This lid closes the underside of a pluggable optical module and latches it in a switch's cage (y rearward from the cage stop, z up from the body's underside). The cage's tongue drops over a triangular post, 2.65 wide, 2.6 long and 0.40 to 0.75 high, with its front at y 2.5, and pulls on it with 90 N. The zinc housing above meets the lid at z 1.75, has keys down to z -0.55 between y -6 and -1.5, holes for M1.4 screws with heads 2 x 0.5 at (±5.4, -4.6) and (±4.45, 18), and a ledge at y 36.2 to hook over; between the two run a 5.9 wide release slider, down to z -1.6, and a 0.7 wire axle at y -7.6, z 0.6, whose opened handle may be pressed down with 10 N at y -17.4. It also carries a board at z 2.25 and a conductive bead, 0.5 x 0.6, along x ±6.1, which crosses at y 5.8 under the optics' retainer; that is 10.8 wide, and its underside steps up from z 1.35 to 1.75 between y 4.7 and 5.1. A collar of 0.12 spring strip wraps lid and housing from y 0.3 to 8.9; underneath, its flanges reach in to x ±2.85, and its fingers stand out 0.45 there and 0.5 at the sides. 200,000 are made a year.

The post, the cage stop and the shield have to be one stiff metal piece, so this is a zinc die casting, parted along the seam and plated with copper and nickel. The post is 0.65 high on a base of 4.0 mm²; 90 N shears it at 23 MPa. Its rear slopes, to push the tongue aside on the way in.

Two feet reach 1.7 below the body; their rear faces are the cage stop, and their tops trap the axle. The opened handle rests on their front edges, so a rib 0.7 thick stiffens each beside the slider's channel. I estimate 165 MPa there at 10 N, against a yield of about 220: the weak spot.

The floor is 0.8 thick. Rails 0.65 wide rise inside the housing and carry the board. The tail hooks over the housing's ledge, so only four screws are needed. The bead's groove is 0.6 wide and 0.5 deep, which leaves the bead 0.1 proud.

The model, in FreeCAD:

```python
"""Cover."""

import math

import FreeCAD as App
import Part
from FreeCAD import Vector

WIDTH = 13.55
OPEN_Y = 37.1  # the underside is open from here to the rear
EDGE_R = 0.2
POST_Y, POST_W, POST_L, POST_H, POST_FLAT, POST_TIP = 2.5, 2.65, 2.6, 0.65, 0.8, 0.4  # latch post
SEAM_Z, FOOT_TOP, KEY_Z = 1.75, 0.15, -0.55
CRADLE_Y, CRADLE_Z, KEY_Y = (-7.4, -7.15, -6.85), 0.4, (-6, -1.5)
HOOK_Y, HOOK_Z, HOOK_PLAY = 36.2, (0.6, 1.05), 0.15  # the play leaves the hook's slope room for the plating
BEAD_X = 6.1
BEAD_Y = (5.8, 36.2)
BEAD_R = 0.8
GROOVE_W = 0.6
GROOVE_DEEP = 0.5
NOSE_W = 13.9
NOSE_L = 9
NOSE_DROP = 1.7
FOOT_R, FOOT_CORNER, FOOT_GAP, FOOT_GAP_Y = 0.9, 0.3, 7.4, -7.3
FLOOR_END = 0.2
SEAT_PLAY = 0.1
RETAINER_W = 10.8
RETAINER_Z = (1.35, 2.2)
RETAINER_STEP_Y = (4.7, 5.1)
SEAT_W, BED_Z = RETAINER_W + 2 * SEAT_PLAY, RETAINER_Z[0] - SEAT_PLAY
INNER_R = 0.5
DRAFT = 1.5
COVER_FLOOR, RAIL_W, RAIL_GAP, RAIL_Y = 0.8, 11.6, 10.3, 7.6
WALL, RELIEF = 0.8, 0.3
BOSS_X = 4.45
BOSS_Y = 18
BOSS_D = 2.8
FOOT_RIB_X = 3.8  # leaves the housing 0.8 of wall beside the thread of each cover screw
SCREW_X = 5.4
SCREW_Y = -4.6
HEAD_H = 0.5
SCREW_CLEAR = 1.5
SINK_D = 2.2
BODY_SINK = 0.6
SCREWS = [(way * SCREW_X, SCREW_Y) for way in (-1, 1)]
BODY_SCREWS = [(way * BOSS_X, BOSS_Y) for way in (-1, 1)]
BOARD_Z = 2.25
STRIP, COLLAR_END = 0.12, 8.9  # the strip's gauge gives the fingers the force that SFF-8432 asks
BEND_R = 4 * STRIP
FLAT_RISE = 0.45
SIDE_RISE = 0.5
UNDERCUT_Y, LOW_UNDERCUT, SIDE_UNDERCUT = 3.45, 0.2, 0.4  # room for the tips when the cage presses the fingers in
STOP_Y, FLAT_STOP_Y, SIDE_STOP_Y, TRAVEL = 2.3, 3.3, 3, 0.4  # the plated ribs stop the fingers near 13.8 x 8.7, the largest SFP body
NECK_RELIEF = 0.12  # room under the band's corners, so that the plated neck doesn't prise it open
LOW_PITCH = 1.8
LOW_FINGER_W = 1.5
LOW_X = 4.5
FLANGE_X = LOW_X - (LOW_PITCH + LOW_FINGER_W) / 2
TONGUE_W = 2
CHANNEL_W = 6.2
CHANNEL_Z = (-1.05, 1.35)
SIDE_PLAY = 0.15
CRANK_ROOM_Y, TONGUE_ROOM_Y = -5.8, -4.1
RAMP_Y = 0.1
RAMP_L = 2
LAND_LEAD = 0.6
FORK_W = 3.3

X, Y, Z = Vector(1, 0, 0), Vector(0, 1, 0), Vector(0, 0, 1)


def prism(points, way):
    """A closed polygon, extruded."""
    return Part.Face(Part.makePolygon(points + points[:1])).extrude(way)


def side(points, reach):
    """A profile of y and z, extruded to both sides."""
    return prism([Vector(-reach, y, z) for y, z in points], X * (2 * reach))


def plate(points, z):
    """An outline of x and y, extruded between two z."""
    return prism([Vector(x, y, z[0]) for x, y in points], Z * (z[1] - z[0]))


def block(width, y, z, x=0):
    """A box between two y and two z."""
    return Part.makeBox(width, y[1] - y[0], z[1] - z[0], Vector(x - width / 2, y[0], z[0]))


def mirrored(half):
    """An outline from its right half."""
    return half + [(-x, y) for x, y in half[::-1]]


def rounded(solid, radius, axis, chosen):
    """Fillet the edges along an axis whose middle is chosen."""
    edges = [
        edge for edge in solid.Edges
        if abs(edge.tangentAt(edge.FirstParameter).dot(axis)) > 0.999 and chosen(edge.CenterOfMass)
    ]
    return solid.makeFillet(radius, edges)


def round_outline(centres, start, radius, z):
    """Equal arcs about the centres, counterclockwise from a start angle, joined by lines."""
    turn = 360 / len(centres)
    arcs = [
        Part.makeCircle(radius, Vector(x, y, z), Z, start + i * turn, start + (i + 1) * turn)
        for i, (x, y) in enumerate(centres)
    ]
    edges = []
    for arc, following in zip(arcs, arcs[1:] + arcs[:1]):
        line = Part.makeLine(arc.valueAt(arc.LastParameter), following.valueAt(following.FirstParameter))
        edges += [arc, line]
    return Part.Wire(edges)


def body():
    """The part of the casting that goes into the cage, necked for the collar."""
    part = rounded(block(WIDTH, (COLLAR_END, OPEN_Y), (0, SEAM_Z)), EDGE_R, Y, lambda c: c.z < SEAM_Z / 2)
    undercut = block(WIDTH - 2 * (STRIP + SIDE_UNDERCUT), (0, UNDERCUT_Y), (STRIP + LOW_UNDERCUT, SEAM_Z))
    part = part.fuse(rounded(undercut, BEND_R, Y, lambda c: c.z < SEAM_Z / 2))

    # The band bears low on the neck's sides, and with the tips of its flanges
    wide = WIDTH / 2 - STRIP
    outline = mirrored([(FLANGE_X, STRIP), (wide, STRIP + NECK_RELIEF), (wide, SEAM_Z)])
    neck = prism([Vector(x, UNDERCUT_Y, z) for x, z in outline], Y * (COLLAR_END - UNDERCUT_Y))
    part = part.fuse(rounded(neck, BEND_R, Y, lambda c: abs(c.x) > wide - 0.01 and c.z < SEAM_Z / 2))

    # A rib under each row of fingers
    low = STRIP - FLAT_RISE + TRAVEL
    part = part.fuse(side([(STOP_Y, low), (FLAT_STOP_Y, low), (UNDERCUT_Y, STRIP), (UNDERCUT_Y, SEAM_Z),
                           (STOP_Y, SEAM_Z)], WIDTH / 2 - 1))
    out = wide + SIDE_RISE - TRAVEL
    return part.fuse(plate(mirrored([(out, STOP_Y), (out, SIDE_STOP_Y), (wide, UNDERCUT_Y)]), (1, SEAM_Z)))


# Two feet under the nose; their rear face is the cage stop
gap = FOOT_GAP / 2
cover = plate(
    mirrored([(NOSE_W / 2, 0), (NOSE_W / 2, -NOSE_L), (gap, -NOSE_L), (gap, FOOT_GAP_Y)]), (-NOSE_DROP, NOSE_DROP)
)
cover = rounded(cover, FOOT_CORNER, Z, lambda c: c.y < FOOT_GAP_Y / 2)
cover = cover.common(
    rounded(block(2 * NOSE_W, (-NOSE_L, 0), (-NOSE_DROP, SEAM_Z)), FOOT_R, X,
            lambda c: c.y < -NOSE_L / 2 and c.z < 0)
)
cover = cover.fuse(body())

# The cover's side of the seam, seen from the side
front, low = -NOSE_L - 1, -NOSE_DROP - 1
hook, rear = HOOK_Y - HOOK_PLAY, OPEN_Y - HOOK_PLAY
cover = cover.common(
    side([(front, low), (hook, low), (hook, HOOK_Z[0]), (rear, HOOK_Z[1]),
          (rear, SEAM_Z), (KEY_Y[1] + SEAM_Z - KEY_Z, SEAM_Z), (KEY_Y[1], KEY_Z), (KEY_Y[0], KEY_Z),
          (CRADLE_Y[2], CRADLE_Z), (CRADLE_Y[1], CRADLE_Z), (CRADLE_Y[0], FOOT_TOP), (front, FOOT_TOP)], NOSE_W)
)

# Rails that lap inside the housing and carry the board; the floor, with two bosses; the gasket's groove
cover = cover.fuse(block(RAIL_W, (RAIL_Y, rear), (SEAM_Z, BOARD_Z)))
cover = cover.cut(block(RAIL_GAP, (RAIL_Y, OPEN_Y), (BOARD_Z - RELIEF, BOARD_Z)))

pocket_y = (RAIL_Y - INNER_R, HOOK_Y - WALL)
pocket_h = BOARD_Z - RELIEF - COVER_FLOOR


def pocket_outline(inset, z):
    """The pocket's rounded outline, drawn in by its draft."""
    x = RAIL_GAP / 2 - INNER_R
    near, far = pocket_y[0] + INNER_R, pocket_y[1] - INNER_R
    return round_outline([(x, far), (-x, far), (-x, near), (x, near)], 0, INNER_R - inset, z)


pocket = Part.makeLoft(
    [
        pocket_outline(pocket_h * math.tan(math.radians(DRAFT)), COVER_FLOOR),
        pocket_outline(0, COVER_FLOOR + pocket_h),
    ],
    True,
    True,
)

# The two screw bosses run out to the side walls and end at the seam; above them the rails make way for the housing's bosses
boss_d = BOSS_D + 2 * RELIEF
foot_d = boss_d + 2 * SEAM_Z * math.tan(math.radians(DRAFT))
room = []
for way in (-1, 1):
    middle = way * (BOSS_X + 1)
    ends = [(middle - 1, BOSS_Y), (middle + 1, BOSS_Y)]
    foot = round_outline(ends, 90, foot_d / 2, 0)
    seat = round_outline(ends, 90, boss_d / 2, SEAM_Z)
    pocket = pocket.cut(Part.makeLoft([foot, seat], True, True))
    room.append(Part.Face(seat).extrude(Z * BOARD_Z))
cover = cover.cut(pocket)
for slot in room:
    cover = cover.cut(slot)

# The seam gasket's way: along one side, across under the retainer, and back along the other
outside, inside = [
    rounded(
        block(2 * (BEAD_X + grow), (BEAD_Y[0] - grow, BEAD_Y[1]), (SEAM_Z - GROOVE_DEEP, SEAM_Z + GROOVE_DEEP)),
        BEAD_R + grow, Z, lambda c: c.y < BEAD_Y[1] / 2
    )
    for grow in (GROOVE_W / 2, -GROOVE_W / 2)
]
cover = cover.cut(outside.cut(inside))

# The bed under the retainer; gussets over the neck; a rib along each foot, which takes the push of the open bail
step = SEAM_Z - SEAT_PLAY
cover = cover.cut(
    side([(FLOOR_END, BED_Z), (RETAINER_STEP_Y[0] + SEAT_PLAY, BED_Z), (RETAINER_STEP_Y[1] + SEAT_PLAY, step),
          (RAIL_Y, step), (RAIL_Y, BOARD_Z), (FLOOR_END, BOARD_Z)], SEAT_W / 2)
)
cover = cover.fuse(
    side([(KEY_Y[1], KEY_Z), (KEY_Y[1] + BED_Z - KEY_Z, BED_Z), (KEY_Y[1], BED_Z)], RETAINER_W / 2)
)
cover = cover.fuse(block(2 * FOOT_RIB_X, (CRADLE_Y[1], KEY_Y[1]), (KEY_Z, BED_Z)))

# Screw holes, sunk from below
for seats, face, sink in ((SCREWS, -NOSE_DROP, HEAD_H), (BODY_SCREWS, 0, BODY_SINK)):
    for x, y in seats:
        cover = cover.cut(Part.makeCylinder(SCREW_CLEAR / 2, BOARD_Z, Vector(x, y, face)))
        cover = cover.cut(Part.makeCylinder(SINK_D / 2, sink, Vector(x, y, face)))

# The slider's channel, with room for crank, tongue and ramps
cover = cover.cut(block(CHANNEL_W, (-NOSE_L, FLOOR_END), (CHANNEL_Z[0], BOARD_Z)))
cover = cover.cut(block(CHANNEL_W, (-NOSE_L, CRANK_ROOM_Y), (-NOSE_DROP, 0)))
cover = cover.cut(block(TONGUE_W + 3 * SIDE_PLAY, (-NOSE_L, TONGUE_ROOM_Y), (-NOSE_DROP, 0)))
inner, outer = FORK_W / 2 - RELIEF, CHANNEL_W / 2
for way in (-1, 1):
    cover = cover.cut(
        block(outer - inner, (RAMP_Y - RAMP_L - RELIEF, 0), (-NOSE_DROP, 0), way * (inner + outer) / 2)
    )

# The land between the collar's flanges, with a lead-in for the slider's ramps, and the latch post on it
cover = cover.fuse(
    side([(FLOOR_END, STRIP + LOW_UNDERCUT), (FLOOR_END + LAND_LEAD, 0), (COLLAR_END, 0), (COLLAR_END, COVER_FLOOR),
          (FLOOR_END, COVER_FLOOR)], FLANGE_X - RELIEF)
)
post = plate(mirrored([(POST_W / 2, POST_Y), (POST_TIP / 2, POST_Y + POST_L)]), (-POST_H, POST_H))
post = post.common(
    side([(POST_Y, 0), (POST_Y, -POST_H), (POST_Y + POST_FLAT, -POST_H), (POST_Y + POST_L, 0)], POST_W)
)

result = cover.fuse(post).removeSplitter()
Part.show(result)
```
